- A die casting machine's fixed platen has two shot holes, 125 mm apart in height. One holds the shot sleeve. This part closes the other, and the two change places when a die needs the other height.
- Datum: the platen's die face and the hole's axis. Each hole is 100 mm in bore, with a counterbore of 110 mm, 20 deep.
- The platen is 205 mm thick here. Behind it lies a cast recess where the ladle pours.
- A round key, 30 mm across and 5 thick, keeps the part in. It is screwed to the floor of a 31 mm pocket, 14 mm deep, whose centre is 66 mm to the side of the axis.
- The die lies flat on the platen, so nothing may stand proud.
- Heat, die spray and spilt aluminium. No shot force.
- Quantity: 60 a year.

This is a round filler that sees heat and dirt but hardly any load, so it is turned from C45 bar and blackened.

The collar is 109.95 mm across and 19.7 mm long, +0/-0.1 mm. It sits on the counterbore's shoulder and ends 0.3 mm below the die face. A flush collar leaves nothing to spare: 20 mm of collar in 20 mm of depth stands proud if the collar is a little long or the counterbore a little shallow, and then the die doesn't lie flat. The counterbore's depth has no tolerance of its own, so by ISO 2768-m it may be only 19.8 mm. Even there a collar of 19.7 mm stays 0.1 mm below the die face. The body is 99.92 mm, which leaves 0.08 mm of play, so the part slides out by hand once the key is off.

I fill the bore almost to the recess. A short plug would leave an open hole beside the pouring place, where spilt metal could freeze and block the sleeve at the next change. At 202 mm from the die face the body ends 3 mm inside the cast floor and stays out of the ladle's room. Its rear end can be reached there to push it out.

A round notch of 31 mm, 13.7 mm deep, +0/-0.1 mm, is cut into the collar's edge for the key. The key overlaps the collar by about 4 mm, and 6 mm of collar is left behind it. That also stops the plug from turning. The notch's depth counts too, as the plug can slide forward until the notch's floor meets the key. The key's pocket may be only 13.8 mm deep by the same standard. With a notch of 14 mm the plug could then stand 0.2 mm proud after all; with 13.7 mm it stays 0.1 mm below the die face.

The model, in build123d:

```python
"""Shot hole plug."""

from build123d import *

CENTRE = ((0, 0),)
PLAY = 0.08  # running fits, off the shaft
FIXED_T = 300
RECESS_DEPTH = 95
SLEEVE_D = 100
COLLAR_D = 110
COLLAR_PLAY = 0.05
COLLAR_SUNK = 20
COLLAR_BELOW = 0.3  # from the die face, z = 0, to the collar's front
SLEEVE_KEY_Y = 66
SLEEVE_KEY_D = 30
SLEEVE_KEY_SUNK = 14
ADD, CUT = Mode.ADD, Mode.SUBTRACT


def across(axis, a, b):
    """The sketch plane of a feature that runs from a to b along an axis. Its u and v are the other two axes, in the order x, y, z."""
    return {"X": Plane.YZ.offset(min(a, b)), "Y": Plane.XZ.offset(-max(a, b)), "Z": Plane.XY.offset(min(a, b))}[axis]


def boss(axis, d, a, b, places=CENTRE, mode=ADD):
    with Locations(*[across(axis, a, b).location * Pos(u, v) for u, v in places]):
        Cylinder(d / 2, abs(b - a), align=(Align.CENTER, Align.CENTER, Align.MIN), mode=mode)


def holes(axis, d, a, b, places=CENTRE):
    boss(axis, d, a, b, places, CUT)


def outline(plane, corners):
    """A sketch of corners (u, v) or (u, v, radius)."""
    with BuildSketch(plane) as section:
        Polygon(*[c[:2] for c in corners], align=None)
        for u, v, r in (c for c in corners if len(c) > 2):
            fillet(section.vertices().sort_by_distance((u, v, 0))[0], r)
    return section.sketch


def turned(corners, mode=ADD):
    """A profile of corners (r, z) or (r, z, radius), revolved about z."""
    revolve(outline(Plane.XZ, corners), Axis.Z, mode=mode)


def shaft(start, *steps, bore=0, edge=1, lead=0):
    """Steps (diameter, up to z) from start, with both ends chamfered; lead is the chamfer of the bore."""
    corners, z, r = [], start, bore / 2
    for d, end in steps:
        corners += [(d / 2, z), (d / 2, end)]
        z = end
    (r0, _), (r1, _) = corners[0], corners[-1]
    inside = [(r + lead, z), (r, z - lead), (r, start + lead), (r + lead, start)] if lead else [(r, z), (r, start)]
    turned([(r0 - edge, start), (r0, start + edge), *corners[1:-1], (r1, z - edge), (r1 - edge, z), *inside])


with BuildPart() as plug:
    # from the collar's front: collar 19.7 +0/-0.1 long, notch 13.7 +0/-0.1 deep
    shaft(COLLAR_BELOW, (COLLAR_D - COLLAR_PLAY, COLLAR_SUNK), (SLEEVE_D - PLAY, FIXED_T - RECESS_DEPTH - 3), edge=2)
    holes("Z", SLEEVE_KEY_D + 1, 0, SLEEVE_KEY_SUNK, [(SLEEVE_KEY_Y, 0)])

result = plug.part
```
